Two ceiling posts, 41 mm wide and 642 mm apart between their middles, carry an indoor robot rail on either side of a duct. This part ties their feet together, against up to 100 N along the rail as the robot starts and stops, and a ladder may knock it just as hard from the side. It lies on the posts' flat front faces and shares the two M6 bolts in each foot, which sit 9 mm either side of the post's middle and 22 mm above the rail's top; the bolts are 16 mm long, and post and clamp take up 10 mm of that. The duct passes 100 mm above the rail, and 120 are needed a year.

The pull along the rail is small, so stiffness against a side knock decides the section. A flat 40 × 4 bar over 642 mm would bow about 12 mm under 100 N. A 40 × 40 × 4 angle has a second leg that stops this, and it is stock material.

I saw it to 685 mm, which covers the full width of both posts, and galvanise it. The 4 mm leg leaves the 16 mm bolts enough length to pass right through post and clamp. Four 6.6 mm holes lie 20 mm below the outer corner, so the upright leg spans 2 to 42 mm above the rail, clear of both rail and duct. Strength is no problem: with one hole out of the section, 277 mm² carry 100 N at 0.4 MPa. The free leg is cut back at 33° at one end.

CAD program (CadQuery, mm):

```python
"""Outrigger, drawn upside down: z runs down from its top, which hangs 42 mm above the rail's top, and y runs forward from the posts' front faces."""

import math
import cadquery as cq

CLEAR = {3: 3.4, 4: 4.5, 5: 5.5, 6: 6.6, 8: 9}
POST_X = -108
POSTS_X = (-750, POST_X)
ANGLE = 40
ANGLE_T = 4
OUTRIGGER_FROM, OUTRIGGER_TO, OUTRIGGER_MITRE = -772, -87, 33
CLAMP_SCREW_X = 9
CLAMP_BOLT_Z = 22


def angle_section():
    return [(0, 0), (ANGLE, 0), (ANGLE, ANGLE_T), (ANGLE_T, ANGLE_T), (ANGLE_T, ANGLE), (0, ANGLE)]


OUTRIGGER_TOP = ANGLE + 2
OUTRIGGER_HOLES = [(x + dx, OUTRIGGER_TOP - CLAMP_BOLT_Z) for x in POSTS_X for dx in (-CLAMP_SCREW_X, CLAMP_SCREW_X)]


def make_outrigger():
    angle = (
        cq.Workplane("YZ", origin=(OUTRIGGER_FROM, 0, 0))
        .polyline(angle_section())
        .close()
        .extrude(OUTRIGGER_TO - OUTRIGGER_FROM)
    )
    slant = ANGLE * math.tan(math.radians(OUTRIGGER_MITRE))
    mitre = (
        cq.Workplane("XY")
        .polyline([(OUTRIGGER_TO, 0), (OUTRIGGER_TO, ANGLE), (OUTRIGGER_TO - slant, ANGLE)])
        .close()
        .extrude(ANGLE)
    )
    holes = cq.Workplane("XZ").pushPoints(OUTRIGGER_HOLES).circle(CLEAR[6] / 2).extrude(-ANGLE_T)
    return angle.cut(mitre).cut(holes)


result = make_outrigger()
```
